- Carries the code disc's hub in a rotary encoder and is driven by a flexible coupling at up to 6,000 r/min.
- Datum: rear face of the front bearing, z rearward, mm.
- Coupling: 6 g6, from z −20 to −5, with a flat 10 long and 5.5 across at the end.
- Two bearings, bore 6, inner ring 8.2 outside, 5 wide, at z −5 to 0 and 8 to 13. The front one goes on over the coupling end. Neither ring may creep; outside each goes a 0.7 circlip for a 5.7 × 0.8 groove.
- Hub: bore 5, from z 14.8 to 21, to be slid 0.3 either way and then locked by an M3 set screw at z 17.3, in line with the coupling's flat.
- Loads: 30 N radial at z −15; 20 N axial either way, plus 28 N of bearing preload.
- Dry and dusty, 0 to 60 °C.

The fits decide this part: two bearing seats, a sliding end and a hub seat on one axis. It is turned from 420 stainless bar, hardened, then ground on seats and shoulders.

A collar 7.6 mm across and 8 mm long spaces the bearings. It stays below the inner rings' 8.2 mm, so it touches nothing that stands still. The journals are 6.004 mm for a press fit, while the coupling end is 5.99 mm so that the front bearing slides over it.

Five grooves, all 0.8 mm wide and 0.15 mm deep, share one form. Two take the circlips; three relieve the ground shoulders. The worst bending is in the relief at the collar, under the front bearing's rear end: 326 N mm / 18.2 mm³ = 18 MPa, little for hardened steel.

The hub seat is 4.99 mm. Its flat is 3.6 mm long, so a 3 mm screw can move 0.3 mm each way and still land on it.

The model, in CadQuery:

```python
"""Shaft."""

import cadquery as cq

BOSS_H = 5
EDGE = 0.3  # chamfer of turned edges
SHAFT_D, SHAFT_OUT, FLAT_L, FLAT_DEPTH = 6, 15, 10, 0.5
END_D = 5.99  # 6 g6: the front bearing slides over it
BEARING_W = 5
JOURNAL_D = 6.004
COLLAR_D, COLLAR_L = 7.6, 8  # both inner rings are pressed up to it
GROOVE_DEPTH = 0.15
GROOVE_W = 0.8
HUB_L = 5.2
HUB_BORE = 5
HUB_SEAT_D = 4.99
HUB_TRAVEL = 0.3  # each way along its seat, to set the code disc's place along the shaft
PILOT_H = 1
SET_SCREW_AT = 2.5
SET_FLAT_L = 3 + 2 * HUB_TRAVEL
DISC_Z = 20
TIP_Z = -BOSS_H - SHAFT_OUT
TUBE_Z = COLLAR_L + BEARING_W
HUB_Z = DISC_Z - HUB_L
STEP_Z = HUB_Z - HUB_TRAVEL
SET_SCREW_Z = HUB_Z + SET_SCREW_AT
TAIL_Z = DISC_Z + PILOT_H
GROOVES = [(SHAFT_D, -BOSS_H - GROOVE_W), (SHAFT_D, -GROOVE_W), (SHAFT_D, COLLAR_L), (SHAFT_D, TUBE_Z),
           (HUB_BORE, STEP_Z)]  # the diameter that each is cut in, and its front flank

shaft = (
    cq.Workplane("XY", origin=(0, 0, TIP_Z))
    .circle(END_D / 2).extrude(SHAFT_OUT)
    .faces(">Z").workplane().circle(JOURNAL_D / 2).extrude(STEP_Z + BOSS_H)
    .faces(">Z").workplane().circle(HUB_SEAT_D / 2).extrude(TAIL_Z - STEP_Z)
    .union(cq.Workplane("XY").circle(COLLAR_D / 2).extrude(COLLAR_L))
    .faces("<Z or >Z").edges().chamfer(EDGE)
)

for d, z in GROOVES:
    ring = (
        cq.Workplane("XY", origin=(0, 0, z))
        .circle(d / 2 + 1).circle(d / 2 - GROOVE_DEPTH).extrude(GROOVE_W)
    )
    shaft = shaft.cut(ring)

for d, z, length in ((SHAFT_D, TIP_Z + FLAT_L / 2, FLAT_L), (HUB_BORE, SET_SCREW_Z, SET_FLAT_L)):  # flats for coupling and hub
    shaft = shaft.cut(cq.Workplane("XY", origin=(d / 2, 0, z)).box(2 * FLAT_DEPTH, d, length))

result = shaft
```
